This is the right-hand wall of a robot's pedestal, between chassis deck and torso. It shields the electronics and carries the front and rear covers. Widths are from the middle, heights from the deck.

- The deck's edge is at 163. Two M4 screws go down into it at 135, 20 mm before and behind the centre line. From 36 to 74 mm behind that line the deck is open out to its edge, for the battery's leads; rubber edging covers another 2.5 mm of the deck there.
- The torso starts at height 724, at width 78.
- An upright's outer face stands at 60. Display screws in it, at heights 607.5 and 687.5 and 15 mm before and behind the centre line, are tightened from outside with a hex key.
- Covers bear on planes 78 mm before and behind the centre line, up to height 572. M3 screws at (146, 98), (125, 257), (115, 332) and (84, 552); the front cover has none at (125, 257).
- A person may push the wall with 60 N.

20 a year, indoors.

One folded sheet does the whole job: 2 mm aluminium 5052, laser-cut and bent.

It stands upright for 110 mm at the deck's edge, then leans in by 8 degrees, which brings it to 77 mm just under the torso. Flanges 24 mm deep along both edges stiffen it and form the planes for the covers. They stop where the covers stop. The sheet is too thin for M3 threads, so the flanges have 4.2 mm holes for clinch nuts. The front one at height 257 stays empty, behind the cover.

A tall wall held only by its foot and thin covers would give under a push. Its top is therefore bent inward to a lip that ends 1 mm from the upright, and a push brings it to rest there.

A 64 mm wide foot takes the two deck screws, and ends 1.5 mm short of the rubber edging. Four 13 mm holes let the hex key through to the display screws, so the wall stays on when a display is changed.

The model, in CadQuery:

```python
"""Pedestal side right, drawn on the +x side; half a turn about z puts it in its place. z counts from the ground, and the deck's top lies at z = 128."""

import math
import cadquery as cq

SHEET = 2
PLATE = 3
CLEAR = {2: 2.4, 2.5: 2.9, 3: 3.4, 4: 4.5, 5: 5.5, 6: 6.6, 8: 9}
CLINCH_HOLE = {3: 4.2, 4: 5.4, 6: 8.7}
CHASSIS_W = 326
FLOOR_Z = 22
POST_H = 100
FLOOR_TOP = FLOOR_Z + PLATE
DECK_Z = FLOOR_TOP + POST_H
DECK_TOP = DECK_Z + PLATE
UPRIGHT_CELL = 30
UPRIGHT_X = 45
BODY_HALF, FLANGE_W = 78, 24  # half the depth over the flanges
PEDESTAL_KINK = 238
PEDESTAL_LEAN = 8
PANEL_TOP = 700
WAIST_Z = 850
PANEL_SCREW_Z, PANEL_SCREW_IN = (226, 460, 680), 17
SERVICE_SCREW_Z = 385
FOOT_W, FOOT_L, FOOT_SCREW = 64, 38, (135, 20)
ACCESS_D = 13
DISPLAY_H = 729
DISPLAY_TOP = 1140
DISPLAY_Z = DISPLAY_TOP - DISPLAY_H / 2
HANGER_SCREW = 40


def tan(degrees):
    return math.tan(math.radians(degrees))


def corners(x, y):
    return [(-x, -y), (x, -y), (-x, y), (x, y)]


def bore(body, plane, points, d):
    """Holes that go into the piece from a plane that faces out of it."""
    return body.copyWorkplane(cq.Workplane(plane)).pushPoints(points).hole(d)


def bent(plane, points, t):
    """The section of a bent sheet: the points follow the outer face, and the metal lies to the right of their way."""
    points = [cq.Vector(*p) for p in points]
    ways = [(b - a).normalized() for a, b in zip(points, points[1:])]
    rights = [cq.Vector(w.y, -w.x) for w in ways]
    outer, inner = 2 * t, t  # bend radii
    bends = []
    for corner, a, b in zip(points[1:-1], rights, rights[1:]):
        centre = corner + (a + b) * (outer / (1 + a.dot(b)))
        bends.append((centre, a, (a + b).normalized(), b))

    section = cq.Workplane(plane).moveTo(points[0].x, points[0].y)
    for centre, a, middle, b in bends:
        start = centre - a * outer
        section = section.lineTo(start.x, start.y).threePointArc(centre - middle * outer, centre - b * outer)
    last = points[-1] + rights[-1] * t
    section = section.lineTo(points[-1].x, points[-1].y).lineTo(last.x, last.y)
    for centre, a, middle, b in reversed(bends):
        start = centre - b * inner
        section = section.lineTo(start.x, start.y).threePointArc(centre - middle * inner, centre - a * inner)
    first = points[0] + rights[0] * t
    return section.lineTo(first.x, first.y).close()


def folded_panel(points, flanges):
    """A body panel from its outer face's line in x and z (metal to the right), with flanges to front and back as (leg, from, to)."""
    flat = BODY_HALF - 2 * SHEET
    panel = bent("XZ", points, SHEET).extrude(flat, both=True)
    for leg, start, end in flanges:
        a, b = (cq.Vector(x, 0, z) for x, z in points[leg:leg + 2])
        way = (b - a).normalized()
        across = cq.Plane(a + way * start, (0, 1, 0), way)
        section = bent(across, [(-BODY_HALF, -FLANGE_W), (-BODY_HALF, 0), (BODY_HALF, 0), (BODY_HALF, -FLANGE_W)], SHEET)
        panel = panel.union(section.extrude(end - start))
    return panel


def pedestal_x(z):
    return CHASSIS_W / 2 - max(z - PEDESTAL_KINK, 0) * tan(PEDESTAL_LEAN)


def on_pedestal(z):
    """A place on the leaning side's outer face, z outward and y upward."""
    return cq.Plane((pedestal_x(z), 0, z), (0, 1, 0), (1, 0, tan(PEDESTAL_LEAN)))


PANEL_SCREWS = [(pedestal_x(z) - PANEL_SCREW_IN, z) for z in (*PANEL_SCREW_Z, SERVICE_SCREW_Z)]
HANGER_SCREWS = [(y, DISPLAY_Z + z) for y, z in corners(UPRIGHT_CELL / 2, HANGER_SCREW)]

kink, top = (pedestal_x(PEDESTAL_KINK), PEDESTAL_KINK), (pedestal_x(WAIST_Z - 1), WAIST_Z - 1)
lean, foot = math.dist(top, kink), DECK_TOP + 3 * SHEET
lip = (UPRIGHT_X + UPRIGHT_CELL / 2 + 1, top[1])  # bears on the upright when the side is pushed

side = folded_panel([lip, top, kink, (kink[0], foot)], [(1, WAIST_Z - PANEL_TOP, lean - 3), (2, 3, PEDESTAL_KINK - foot)])
side = side.union(
    bent("XZ", [(kink[0], foot), (kink[0], DECK_TOP), (kink[0] - FOOT_L, DECK_TOP)], SHEET).extrude(FOOT_W / 2, both=True)
)
side = bore(side, cq.Plane.named("XY", (0, 0, foot)), [(FOOT_SCREW[0], y) for y in (-FOOT_SCREW[1], FOOT_SCREW[1])], CLEAR[4])
side = bore(side, cq.Plane.named("XZ", (0, -BODY_HALF - 1, 0)), PANEL_SCREWS, CLINCH_HOLE[3])
for y, z in HANGER_SCREWS:  # a driver reaches the display hangers' screws here
    side = bore(side, on_pedestal(z), [(y, 0)], ACCESS_D)

result = side
```
